Design the hub that joins a floor robot's steel axle to its rubber tyre, 66 mm across, 5 mm thick over its tread and 18 mm wide, which is stretched on and may be pocketed to suit. From the wheel's middle plane, outward positive, the axle offers a hexagon 5 mm across flats from 0.5 to 6.95 mm, chamfered at 45° to 4.6 mm across at its tip, where a 7 mm washer sits; at 0.5 mm the hub meets a bearing whose inner ring is 8.2 mm across, in a fixed housing 17.6 mm across, and the gear case's flat face stands at -10 mm, the case ending 21 mm from the axle's middle over the half away from its motor and widening to 28 mm or more over the quarter toward it. It carries 37 N and 1.1 N m at worst, among hair, grit and damp, and 400,000 are needed a year.

Torque enters through a small hexagon, so the material has to stand pressure. The bore's lead-in and the axle's chamfer leave 5.65 mm of the 6.3 mm length, over which it is 2 × 1,100/(2.89² × 5.65) = 47 MPa at the flats' edges, which glass-filled nylon takes. The bore is 0.04 mm under the hexagon, to leave no backlash.

The hub is a cup, open toward the gear case. Its 2 mm web lies at the outer side, so the bearing's housing fits inside it, and six ribs stiffen web and rim from 10 mm radius outward, clear of that housing. The rim comes within 1.3 mm of the case only over the quarter toward the motor. Elsewhere the case ends inside the rim, by 5 mm over half the turn, so hair can enter the cup, and with the rim alone it would wind up at the bearing. A collar round the bearing's housing therefore runs from the web to -8.7 mm. At the web it is 19 mm inside and 1.4 mm thick, and draft thins it to 1.1 mm at its end. It leaves at least 0.7 mm round the housing and 1.3 mm to the case's face, and the ribs start in its wall.

A raised ring 8 mm across touches only the bearing's inner ring. The outer face stops 0.15 mm short of the axle's tip, so the washer doesn't squeeze the bearings.

The tyre's seat is 56 mm across. Six lugs, 4 x 4 mm and 1.1 mm high, key the tyre against turning and walking off. The mould parts through them.

CAD program (CadQuery, mm):

```python
"""Wheel hub. z = 0 is the wheel's middle; +z is outboard."""

import cadquery as cq

DRAFT = 0.6
COVE = 1
WHEEL_X = 120
WHEEL_WIDTH = 18
RIM_SEAT_R = 28
RIM_LUGS = 6
BEARING_AT, HUB_FACE = (108.2, 115.5), 126.8
COLLAR_R, COLLAR_WALL = 9.5, 1.4  # round the bearing's housing, to keep hair from the bearing; sizes at the web

AXLE_END = 5
AXLE_TIGHT = 0.04  # takes up the backlash; the flats carry the torque, the bearing's inner ring and the washer the thrust

half, face, seat = WHEEL_WIDTH / 2 - 0.3, HUB_FACE - WHEEL_X, BEARING_AT[1] + 5 - WHEEL_X

# The profile (r, z) revolved about z, with coves where the walls meet the web
hub = (
    cq.Workplane("YZ")
    .polyline([
        (0, seat), (4, seat), (4, seat + 0.6), (5.2, seat + 0.6), (5.3, face - 2),
        (COLLAR_R, face - 2), (COLLAR_R + 0.15, -half), (COLLAR_R + COLLAR_WALL - 0.15, -half), (COLLAR_R + COLLAR_WALL, face - 2),
        (RIM_SEAT_R - 2.1, face - 2), (RIM_SEAT_R - 1.9, -half), (RIM_SEAT_R - 0.1, -half),
        (RIM_SEAT_R, 0), (RIM_SEAT_R - 0.1, half), (RIM_SEAT_R - 1.8, half), (RIM_SEAT_R - 2.4, face), (0, face),
    ])
    .close()
    .revolve(360, (0, 0), (0, 1))
    .edges("%CIRCLE")
    .filter(lambda edge: face - 2.1 < edge.Center().z < face + 0.1)
    .fillet(COVE)
)

# They key the tyre against turning and walking off.
rim_lugs = (
    cq.Workplane("XY")
    .polarArray(RIM_SEAT_R + 0.05, 0, 360, RIM_LUGS)
    .rect(2.1, 4)
    .extrude(2, both=True)
)

spokes = (
    cq.Workplane("XY", origin=(0, 0, face - 2))
    .polarArray((10 + RIM_SEAT_R - 1.5) / 2, 0, 360, 6)
    .rect(RIM_SEAT_R - 1.5 - 10, 1.4)
    .extrude(-(face - 2 + half - 5), taper=DRAFT)
)

axle_hole = (
    cq.Workplane("XY", origin=(0, 0, seat))
    .transformed(rotate=(0, 0, 30))
    .polygon(6, AXLE_END - AXLE_TIGHT, circumscribed=True)
    .extrude(face - seat)
)

# Chamfer at the mouth of the axle's hole
lead_in = cq.Workplane(
    obj=cq.Solid.makeCone(AXLE_END / 2 + 0.6, AXLE_END / 2 - 0.1, 0.7, cq.Vector(0, 0, seat), cq.Vector(0, 0, 1))
)

result = hub.union(rim_lugs).union(spokes).cut(axle_hole).cut(lead_in)
```
